The nose camera of a small drone tilts by hand from level to straight down, and this is the front half of its housing. From the tilt axis, with x along it and z toward the view: the rear half meets it at z 0 with two 1.4 mm screws at x ±5.7; the cradle's cheeks stand at x ±9, with bearing grooves 4.2 wide that run out to x ±11, and a rubber ring of 4 mm bore and 1 mm cord at each cheek must hold the angle; a bar of the cradle passes 7.9 mm from the axis. The camera module has a base 8 x 8 x 2 and a 5.6 mm lens, 5 mm deep in all; it is glued in, and must sit square to the axis. The axis is 17.5 mm above the floor after landing, and 100,000 are made a year.

Splitting the housing through the tilt axis lets the module drop in from behind and gives each half a half-round of the trunnions, which draw from the mould without slides. It is injection moulded in ABS with 1 mm walls.

The barrel's radius of 7.5 passes the cradle's bar with 0.4 to spare. Its ends are at x ±8.2, so 0.8 mm is left to each cheek and the 1 mm ring is squeezed by a fifth. That friction holds the tilt. The 4 mm trunnions reach x ±10.6.

Two flats 8.1 apart take the module's base and keep the picture level. The base seats at z 5, which puts the lens 0.2 behind the rim of its 8 mm collar, so the rim takes a knock first. The rim is at z 8.2. Its edge swings at a radius of 9.05, so it stays 8.4 mm off the floor at every tilt. Two bosses with 1.1 mm pilot holes take the screws. A plain boss would stand only 0.03 mm off the end wall at z 0, a slit too thin for the mould's steel. So a web 2.4 mm wide joins boss and wall over the boss's full height, and the steel beside it is at least 0.5 mm wide.

CAD program (CadQuery, mm):

```python
"""Camera front. The lens looks along +z."""

import math
import cadquery as cq

WALL = 1.0
DRAFT = 1.0
SMALL_PILOT = 1.1
BARREL_R, BARREL_HALF, TRUNNION_D, TRUNNION_END = 7.5, 8.2, 4, 10.6
LENS_D, LENS_BOSS, LENS_Y = 5.6, 8, 8.2
CAMERA_BASE, CAMERA_BASE_T, CAMERA_H, CAMERA_PLAY, CAMERA_SCREW_X = 8, 2, 5, 0.05, 5.7


def tan(degrees):
    return math.tan(math.radians(degrees))


def prism(x0, x1, y0, y1, z0, z1, draft=DRAFT, inset=0):
    """An oblong drawn from z0 up to z1, narrowing by the draft."""
    width, depth = x1 - x0 - 2 * inset, y1 - y0 - 2 * inset
    narrowing = 2 * (z1 - z0) * tan(draft)
    return (
        cq.Workplane("XY", origin=((x0 + x1) / 2, (y0 + y1) / 2, z0))
        .rect(width, depth)
        .workplane(offset=z1 - z0)
        .rect(width - narrowing, depth - narrowing)
        .loft(ruled=True)
    )


def peg(x, d, z0, z1, draft=0.5):
    """A round boss, d across at z0, narrowing toward z1."""
    high = z1 - z0
    cone = cq.Solid.makeCone(d / 2, d / 2 - high * tan(draft), high, cq.Vector(x, 0, z0), cq.Vector(0, 0, 1))
    return cq.Workplane(obj=cone)


def barrel(wall=0):
    """Half of the camera's barrel, open toward -z."""
    drum = cq.Workplane("YZ", origin=(-12, 0, 0)).circle(BARREL_R - wall).extrude(24)
    return drum.intersect(prism(-BARREL_HALF, BARREL_HALF, -12, 12, -wall, 12, inset=wall))


def barrel_half():
    trunnions = (
        cq.Workplane("YZ", origin=(-TRUNNION_END, 0, 0))
        .circle(TRUNNION_D / 2)
        .extrude(2 * TRUNNION_END)
        .intersect(cq.Workplane("XY").box(24, 10, 5, centered=(True, True, False)))
    )
    return barrel().union(trunnions).cut(barrel(WALL))


flat, seat = CAMERA_BASE / 2 + CAMERA_PLAY, LENS_Y - 0.2 - CAMERA_H + CAMERA_BASE_T

front = barrel_half().union(peg(0, LENS_BOSS, seat, LENS_Y, 3))

for x in (CAMERA_SCREW_X, -CAMERA_SCREW_X):
    front = front.union(peg(x, 2.9, 0, BARREL_R - 0.6, -0.5))

# webs join the bosses to the end walls
web = prism(CAMERA_SCREW_X, BARREL_HALF - WALL / 2, -1.2, 1.2, 0, BARREL_R - 0.6, -0.5)
front = front.union(web).union(web.mirror("YZ"))

# two flats keep the module level
for x, z in ((flat, seat - 1.5), (LENS_D / 2, seat)):
    level = prism(x, flat + WALL, -3.4, 3.4, z, BARREL_R, -0.5).intersect(barrel(WALL / 2))
    front = front.union(level).union(level.mirror("YZ"))

lens_hole = cq.Workplane("XY").circle((LENS_D + 0.1) / 2).extrude(10)
pilots = (
    cq.Workplane("XY")
    .pushPoints([(CAMERA_SCREW_X, 0), (-CAMERA_SCREW_X, 0)])
    .circle(SMALL_PILOT / 2)
    .extrude(4.7)
)
front = front.cut(lens_hole).cut(pilots)

result = front
```
